This is the foot of a suction pool cleaner: it stands on the floor, lets the water in and carries a loose, turning disc.

Take the floor and the disc's vertical axis as datum, x to the rear. The body ends in a flat flange, from 34 to 38 mm high. Its half outline runs through (64.5, 26.5), (26.5, 64.5), (-26.5, 64.5) and (-65, 34), and is mirrored in y. From it a throat up to 82 mm across leans forward at 45 degrees, on an axis that crosses the disc's 31 mm up.

The disc has a 98 mm bore and a soft hub 3 mm thick, which runs between 10.5 and 13.5 mm. It mustn't fold up at the sides.

Let in 8 m³/h and 6 mm grit while standing flat. Hold to the body without screws. Chlorinated water and sand; 50,000 a year.

A part that holds on by stretching has to be elastic, so this is moulded in TPU. A lip 2.8 mm thick reaches about 10 mm in over the flange at the sides and is worked over it by hand.

The disc runs in a groove 97 mm across and 4 mm high, which leaves 0.5 mm round the bore and 1 mm in height. The sole below is 108 mm across, so it overlaps the hub by 5 mm, and soft enough to fold through the bore. Two hollow lugs, with undersides at 14.4 mm, reach 66 mm out and stop the hub from folding up.

Six slots 12 mm wide and one of 44 at the front, all 10 mm high, give about 1,160 mm². At 8 m³/h the water enters at 1.9 m/s, and 6 mm grit passes. The groove and the lip are undercuts: two slides form the groove, and the rim's outside is freed first, so that the lip can flare off the core.

The model, in build123d:

```python
"""Foot pad."""

import functools
import math
from build123d import *

TILT = 45
AXIS_HEIGHT = 31
UP_TUBE = Vector(-math.cos(math.radians(TILT)), 0, math.sin(math.radians(TILT)))
TUBE_PLANE = Plane(origin=(0, 0, AXIS_HEIGHT), x_dir=(UP_TUBE.Z, 0, -UP_TUBE.X), z_dir=UP_TUBE)
TUBE = TUBE_PLANE.location
PLAY = 0.2
HUB_UNDER = 10.5
HUB_TOP = 13.5
PAD_RIM = [(68, 28), (28, 68), (-28, 68), (-53, 49)]
PAD_NOSE = [(-45, 49), (-68, 36.5)]
PAD_OPENING = [(54, 22), (22, 54), (-21, 54), (-59, 32)]
RIM_UNDER, RIM_TOP, RIM_ROUND, NOSE_UNDER = 31.2, 40.8, 5.5, 31.5
NECK_R, PAD_WALL = 51.5, 2.7
TOE = [(-25, 38), (-54, 29)]
SOLE_R, SOLE_T, GROOVE_R, GROOVE_PLAY = 54, 5.8, 48.5, 0.5
SOLE_BORE_R = GROOVE_R - PAD_WALL
SOLE_SLOT_W, SOLE_MOUTH_W, SOLE_SLOT_H = 12, 44, HUB_UNDER - GROOVE_PLAY  # the slots reach up to the disc's groove
SOLE_SLOT_ANGLES = [22.5, 67.5, 112.5]  # to each side
LUG_X, LUG_W, LUG_OUT, LUG_UNDER = -17, 17, 66, 14.4
FLANGE = [(64.5, 26.5), (26.5, 64.5), (-26.5, 64.5), (-65, 34)]  # inside the pad's rim
FLANGE_UNDER, FLANGE_TOP = 34, 38
THROAT_START, THROAT_R, THROAT_BOW = -60, 41.4, 0.2
CREASE, CREASE_R, CREASE_STEP = 49, 38.2, 0.8
BELLY, BELLY_R = 110, 36
BARREL_TOP, BARREL_TOP_R = 226, 32.3
BARREL = [(CREASE_R - CREASE_STEP, CREASE + 1), (BELLY_R, BELLY), (BARREL_TOP_R, BARREL_TOP)]
FOOT_BLEND_R = 1


def polar(radius, angle):
    return radius * math.cos(math.radians(angle)), radius * math.sin(math.radians(angle))


def profile(points, plane=Plane.XZ, rounds=None):
    """A closed outline through points; rounds gives the radius of a corner by its index."""
    with BuildSketch(plane) as sketch:
        with BuildLine():
            Polyline(*points, close=True)
        make_face()
        for index, radius in (rounds or {}).items():
            fillet(sketch.vertices().sort_by_distance((*points[index], 0))[0], radius)
    return sketch.sketch


def plan(half, z):
    """A level outline from its half on the +y side."""
    return profile([(x, -y) for x, y in reversed(half)] + half, Plane.XY.offset(z))


@functools.cache
def throat(grow=0.0):
    """The outside of throat and barrel."""
    with BuildPart() as part:
        with BuildSketch(Plane.XZ):
            with BuildLine():
                side = Spline((THROAT_R + grow, THROAT_START), ((THROAT_R + CREASE_R) / 2 + THROAT_BOW + grow, (THROAT_START + CREASE - 1) / 2), (CREASE_R + grow, CREASE - 1))
                Polyline(side @ 1, *[(radius + grow, along) for radius, along in BARREL], (0, BARREL_TOP), (0, THROAT_START), side @ 0)
            make_face()
        revolve(axis=Axis.Z)
    return part.part.moved(TUBE)


@functools.cache
def pad_outside():
    groove_high = HUB_TOP + GROOVE_PLAY
    with BuildPart() as part:
        extrude(plan(PAD_RIM, RIM_UNDER), amount=RIM_TOP - RIM_UNDER, dir=(0, 0, 1))
        fillet(part.edges().group_by(Axis.Z)[-1], RIM_ROUND)
        fillet(part.edges().group_by(Axis.Z)[0], PAD_WALL)
        with BuildPart() as nose:
            extrude(plan(PAD_NOSE, NOSE_UNDER), amount=RIM_TOP - NOSE_UNDER - PLAY, dir=(0, 0, 1))
            fillet(nose.edges().filter_by(Plane.XY), RIM_ROUND / 4)
        # Sole, groove for the disc, and neck
        revolve(profile([(0, 0), (SOLE_R - PLAY, 0), (SOLE_R, SOLE_SLOT_H), (GROOVE_R, SOLE_SLOT_H), (GROOVE_R, groove_high), (NECK_R, groove_high + PLAY), (NECK_R, RIM_UNDER + 1), (0, RIM_UNDER + 1)], rounds={1: 2, 5: 0.8}), Axis.Z)
        extrude(plan(TOE, LUG_UNDER), amount=PAD_WALL, dir=(0, 0, 1))
        # A lug to each side keeps the disc from folding up
        with BuildSketch(Plane.XY.offset(LUG_UNDER)):
            with Locations((LUG_X, 0)):
                RectangleRounded(LUG_W, 2 * LUG_OUT, 1)
        extrude(amount=FLANGE_UNDER - LUG_UNDER)
    return part.part


with BuildPart() as pad:
    add(pad_outside())
    revolve(profile([(0, 0), (SOLE_R - SOLE_T, 0), (SOLE_R - SOLE_T - PLAY, SOLE_SLOT_H - 4), (SOLE_BORE_R, SOLE_SLOT_H - 1), (SOLE_BORE_R, SOLE_SLOT_H), (SOLE_BORE_R + 0.1, HUB_TOP + 2),
                     (NECK_R - PAD_WALL, HUB_TOP + 5), (NECK_R - PAD_WALL + PLAY, RIM_UNDER), (NECK_R, FLANGE_UNDER + 1), (0, FLANGE_UNDER + 1)]), Axis.Z, mode=Mode.SUBTRACT)
    # The lugs are cored out from above
    with BuildSketch(Plane.XY.offset(FLANGE_UNDER)):
        with Locations((LUG_X, 0)):
            RectangleRounded(LUG_W - 2 * PAD_WALL, 2 * (LUG_OUT - PAD_WALL), 1)
        Circle(NECK_R + PLAY, mode=Mode.SUBTRACT)
    extrude(amount=LUG_UNDER + PAD_WALL - FLANGE_UNDER, mode=Mode.SUBTRACT)
    # The rim's lip is stretched over the body's flange
    extrude(plan(FLANGE, FLANGE_UNDER), amount=FLANGE_TOP - FLANGE_UNDER, dir=(0, 0, 1), mode=Mode.SUBTRACT)
    extrude(plan(PAD_OPENING, FLANGE_TOP), amount=RIM_TOP - FLANGE_TOP, dir=(0, 0, 1), mode=Mode.SUBTRACT)
    with BuildPart(mode=Mode.SUBTRACT):
        add(throat(FOOT_BLEND_R + PLAY))
        split(bisect_by=Plane.XY.offset(FLANGE_TOP - 1))
        split(bisect_by=Plane.YZ, keep=Keep.BOTTOM)
    # Slots let water and dirt in under the sole
    for angle, width in [(side * a, SOLE_SLOT_W) for a in SOLE_SLOT_ANGLES for side in (1, -1)] + [(180, SOLE_MOUTH_W)]:
        slot = profile([(-width / 2 - 0.5, -1), (width / 2 + 0.5, -1), (width / 2, SOLE_SLOT_H), (-width / 2, SOLE_SLOT_H)], Plane.YZ.rotated((0, 0, angle)))
        extrude(slot, amount=SOLE_R + 1, dir=(*polar(1, angle), 0), mode=Mode.SUBTRACT)

result = pad.part
```
